Fitters need a main switch and a service socket behind the rear cover of a mobile robot. Please design what holds them.

Measure from the robot's floor plate (height 0) and from the inner face of the closed cover (depth 0).

- Floor: two 4.2 mm holes, 70 mm apart, 42.5 mm in from the cover, on the left as you face it from behind the robot.
- Main switch: 22 mm barrel, 30 mm bezel, 18 mm proud of its panel and 34 mm deep behind it. Its centre is 58.5 mm up and 13 mm inboard of the outer floor hole.
- Service socket: 12 mm barrel, 17 mm bezel, 8 mm proud, 16 mm deep. Same height, 47 mm inboard of the switch.
- Both face the cover, and the switch must clear it by at least 8 mm.

Plugging in pushes or pulls with up to 50 N. Hands work around the edges. Indoors, 200 a year.

An upright plate with one foot does the job: 2 mm aluminium 5052, laser cut, folded and tumbled so that the edges are safe to touch.

The panel's face stands 28.5 mm in from the cover. With the switch 18 mm proud, 10.5 mm stays free. The foot is 24 mm long and turns away from the cover, under the switch and socket, where the floor holes are.

The plate is 100 mm wide and 86.5 mm high, which leaves at least 25 mm from each hole's centre to the edge for bezels and ring nuts. The holes are 22.3 and 12.3 mm, 0.3 mm over the barrels.

A 50 N push at 58.5 mm above the floor bends the foot's fold with 2,925 N mm. Over 100 x 2 mm that is 44 MPa, so no side gussets are needed.

CAD program (build123d, mm):

```python
"""Service panel, where it stands in the robot: the floor plate's top is at z = 16.5, the closed cover's inner face at x = 308.5, and -y points outboard."""

import math
from typing import NamedTuple
from build123d import *

THIN = 1.5
THICK = 2
BEND_R = 2
CORNER_R = 2
RIVET_HOLE = 4.2
BUTTON_D = 22
SONIC_D = 12
PANEL_PLAY = 0.3
SKIRT_Z = 15
FLOOR_Z = SKIRT_Z + THIN
FLANGE = 24
SERVICE_X, SERVICE_Y, SERVICE_Z = 280, (-190, -90), 75
SERVICE_RIVETS = [(266, -175), (266, -105)]
MAIN_SWITCH_Y, PORT_Y = -162, -115


def tan(degrees):
    return math.tan(math.radians(degrees))


X, Y, Z = Vector(1, 0, 0), Vector(0, 1, 0), Vector(0, 0, 1)


class Leg(NamedTuple):
    """A flat part of a sheet: its face, and the setback and width of the bend that it grows from."""
    plane: Plane
    back: float = 0
    width: float = 0


def face_at(origin, x_dir, normal):
    return Leg(Plane(origin, x_dir, normal))


def local(leg, point):
    """A point of the vehicle (a Vector) or of the face (a pair), in the face's coordinates."""
    p = leg.plane.to_local_coords(point) if isinstance(point, Vector) else Vector(*point)
    return Vector(p.X, p.Y)


def polygon(points):
    face = Face(Wire.make_polygon(points))
    return face if face.normal_at().Z > 0 else -face


def beyond(point, outward, far=2000):
    along = Z.cross(outward) * far
    return polygon([point - along, point + along, point + along + outward * far, point - along + outward * far])


def wall(leg, outline, t, *folds, corner=CORNER_R, radius=BEND_R):
    """Extrudes a leg, and revolves a bend at each fold (from, to, angle; positive away from the face). Returns the legs that grow from the bends."""
    face = polygon([local(leg, p) for p in outline])
    middle, roots, legs, bends = face.center(), [(Vector(0, leg.back), -Y)] if leg.back else [], [], []
    for start, stop, angle in folds:
        a, b = local(leg, start), local(leg, stop)
        if (b - a).cross(Z).dot(a - middle) < 0:
            a, b = b, a
        along = (b - a).normalized()
        outward = along.cross(Z)
        back = (radius + t * (angle > 0)) * tan(abs(angle) / 2)
        p, q = a - outward * back, b - outward * back
        roots.append((p, outward))
        centre = p + Z * (-radius - t if angle > 0 else radius)
        bends.append((Face(Wire.make_polygon([p, q, q - Z * t, p - Z * t])), Axis(centre, along * math.copysign(1, angle)), abs(angle)))
        turned = Plane((a + b) / 2, -along, Z.rotate(Axis((0, 0, 0), along), angle))
        legs.append(Leg(Plane(leg.plane.location * turned.location), back, (b - a).length))
    for root in roots:
        face = face.cut(beyond(*root)).face()
    free = [v for v in face.vertices() if all(abs((Vector(v) - p).dot(way)) > 0.01 for p, way in roots)]
    if corner and free:
        face = face.fillet_2d(corner, free)
    extrude(leg.plane * face, amount=t, dir=-leg.plane.z_dir)
    for section, axis, angle in bends:
        revolve(leg.plane * section, axis.located(leg.plane.location), angle)
    return legs


def lip(leg, length, t, *folds, **how):
    """A plain flange, as wide as its bend."""
    half = leg.width / 2
    return wall(leg, [(-half, 0), (half, 0), (half, length), (-half, length)], t, *folds, **how)


def pierce(leg, spots, shape, t):
    """Cuts a round hole of that diameter, or that sketch, through a leg at each spot."""
    face = Face(Wire.make_circle(shape / 2)) if isinstance(shape, (int, float)) else shape
    extrude([leg.plane * Pos(local(leg, s)) * f for s in spots for f in face.faces()], amount=t, dir=-leg.plane.z_dir, mode=Mode.SUBTRACT)


def rectangle(place, across, up):
    """The corners of a rectangle; place turns two coordinates into a point."""
    return [place(across[0], up[0]), place(across[1], up[0]), place(across[1], up[1]), place(across[0], up[1])]


def at_x(x):
    return lambda y, z: Vector(x, y, z)


def at_z(z):
    return lambda x, y: Vector(x, y, z)


def each(place, pairs):
    return [place(*p) for p in pairs]


with BuildPart() as panel:
    web, spot = face_at((SERVICE_X, 0, 0), Y, X), at_x(SERVICE_X)
    foot, = wall(web, rectangle(spot, SERVICE_Y, (FLOOR_Z, SERVICE_Z + 28)), THICK, (spot(SERVICE_Y[0], FLOOR_Z), spot(SERVICE_Y[1], FLOOR_Z), 90), corner=8)
    lip(foot, FLANGE, THICK)
    pierce(foot, each(at_z(FLOOR_Z), SERVICE_RIVETS), RIVET_HOLE, THICK)
    pierce(web, [spot(MAIN_SWITCH_Y, SERVICE_Z)], BUTTON_D + PANEL_PLAY, THICK)
    pierce(web, [spot(PORT_Y, SERVICE_Z)], SONIC_D + PANEL_PLAY, THICK)

result = panel.part
```
